A street sweeper carries its water in a plastic tank that stands on the deck. Two clamps across the top hold it down; this is one of them.

- The tank's top is flat and 175 mm deep from front to rear, with edges rounded to 20 mm.
- Two upright M6 threaded rods rise from the deck for each clamp, 168 mm apart and central to the tank. They lie in grooves in its front and rear walls. Nuts on the rods press the clamp down.
- Full, the tank weighs 300 N. A jolt that throws it upward at 1 g puts 150 N on each clamp.
- Splash water is usual.
- 600 a year.

A straight strip does the whole job: the rods locate it, and the tank's flat top supports it. It is laser-cut from 4 mm S235 and zinc-plated against splashes.

The strip is 194 mm long, with 6.6 mm holes 168 mm apart, which leaves 13 mm beyond each hole's centre. A width of 30 mm spreads the nuts' pressure over the soft plastic. The corners are rounded to 3 mm, so that they don't cut hands or hoses.

If the jolt acted in the middle, the moment would be 150 × 168 / 4 = 6.3 N m. On a 30 × 4 mm section that is 79 N/mm², a third of the steel's yield.

The model, in FreeCAD:

```python
"""Tank clamp."""

import FreeCAD as App
import Part
from FreeCAD import Vector

PLATE = 4
STRIP_T = 3
STRIP_W = 20
FLUTE = 7
TANK_L = 175
ROD_SPAN = TANK_L - FLUTE

CLEAR = {3: 3.4, 4: 4.5, 5: 5.5, 6: 6.6, 8: 9, 10: 11, 16: 17}


def pierce(body, points, diameter, thick):
    """Round holes through the strip."""
    holes = [Part.makeCylinder(diameter / 2, thick + 2, Vector(x, y, -1)) for x, y in points]
    return body.cut(holes)


def clamp_strip(length, bolts, width=STRIP_W, thick=STRIP_T, size=5):
    strip = Part.makeBox(length, width, thick, Vector(-length / 2, -width / 2, 0))
    corners = [e for e in strip.Edges if e.BoundBox.ZLength > thick / 2]
    strip = strip.makeFillet(3, corners)
    return pierce(strip, [(v, 0) for v in bolts], CLEAR[size], thick)


def make_tank_clamp():
    return clamp_strip(ROD_SPAN + 26, (-ROD_SPAN / 2, ROD_SPAN / 2), 30, PLATE, 6)


result = make_tank_clamp()
Part.show(result)
```
